Wanted: a cap that retains a wrist pin on the outside of a prosthetic hand, fitted by pushing it on by hand and removable with tweezers. Two go on each hand, so 80 a year.

Lengths are from the outer face of the palm's ear, heights from the pin's axis.
- The ear is 18.8 mm across with an 8.3 mm bore, and turns against the cap; leave 0.3 mm
- The pin's end has a core 3.8 mm wide, from 2.2 mm below the axis to 4.0 mm above
- A springy leaf stands at each side of the core, up to 1.4 mm above the axis, its outer face 3.6 mm from the axis
- Barbs on the leaves reach 4.1 mm from the axis; their square catching faces are at 4.8 mm and the pin ends at 6.1 mm, and over the last 0.9 mm the barbs taper down to the leaves' outer faces
- No load along the pin but handling and knocks
- It must not snag sleeves

The cap has to pass the barbs once and then stop them. Its opening copies the pin's end with 0.1 mm of clearance at the core, which also keeps the cap from turning on the pin. Beside the core it is 7.5 mm wide, so each 4.1 mm barb springs in by 0.35 mm and opens again behind a 4.5 mm thick floor. A flared mouth starts the leaves, and the barbs' taper presses them in.

Behind the floor a round recess, 10 mm across and 1.3 mm deep, takes the barbs. It leaves 0.9 mm beside each one, enough for tweezers to squeeze them. The pin then ends flush with the cap's face, 5.8 mm from its underside.

A diameter of 15.6 mm covers the ear's bore with a 3.6 mm ring all round. The outer edge is rounded by 2.4 mm for the sake of sleeves. I print it in solid PLA on its inner face, so the recess opens upward and needs no support.

The part in FreeCAD (millimetres):

```python
"""Wrist cap. The origin is on the pin's axis at the cap's inner face, 0.3 mm out from the palm's ear.
z points outward, and heights above the pin's axis run along y."""

import FreeCAD as App
import Part
from FreeCAD import Vector

RUN_PLAY = 0.3
PUSH_PLAY = 0.2
LEAD_IN = 0.4
PIN_D, WRIST_PIN_D = 6, 8
PIN_FLAT = {PIN_D: 2, WRIST_PIN_D: 2.2}  # from the axis to the flat that keys a pin and lies on the printer's bed
LEAF_T = 0.9
LEAF_TOP = 1.4
LEAF_SUNK = 0.4
SLIT_W = 0.8
BARB_H = 0.5
BARB_CATCH = 0.35
BARB_L = 1.3
BARB_ROOM = 1
CAP_D, CAP_T, CAP_EDGE_R = 15.6, 5.8, 2.4
CAP_FLOOR = CAP_T - BARB_L  # under the barbs


def core_half(d):
    return d / 2 - LEAF_SUNK - LEAF_T - SLIT_W


def snap_window(d, length):
    """The opening in the cap's floor, drawn from z = 0 toward +z: its upper part holds the pin's core, and the barbs snap past its sides."""
    fit, ledge, step = PUSH_PLAY / 2, d / 2 - LEAF_SUNK + BARB_H - BARB_CATCH, LEAF_TOP + PUSH_PLAY
    sections = []
    for z, grow in ((0, RUN_PLAY), (RUN_PLAY, 0), (length, 0)):
        half = [(ledge + grow, -PIN_FLAT[d] - fit - grow), (ledge + grow, step + grow),
                (core_half(d) + fit + grow, step + grow), (core_half(d) + fit + grow, d / 2 + fit + grow)]
        points = [Vector(x, y, z) for x, y in half + [(-x, y) for x, y in half[::-1]]]
        sections.append(Part.makePolygon(points + points[:1]))
    return Part.makeLoft(sections, True, True)


cap = Part.makeCylinder(CAP_D / 2, CAP_T)
cap = cap.makeFillet(CAP_EDGE_R, [e for e in cap.Edges if abs(e.CenterOfMass.z - CAP_T) < 1e-4])
cap = cap.makeChamfer(LEAD_IN, [e for e in cap.Edges if abs(e.CenterOfMass.z) < 1e-4])

room = WRIST_PIN_D / 2 + BARB_ROOM
cap = cap.cut(Part.makeCylinder(room, BARB_L + 1, Vector(0, 0, CAP_FLOOR)))
cap = cap.cut(snap_window(WRIST_PIN_D, CAP_FLOOR))

result = cap
Part.show(result)
```
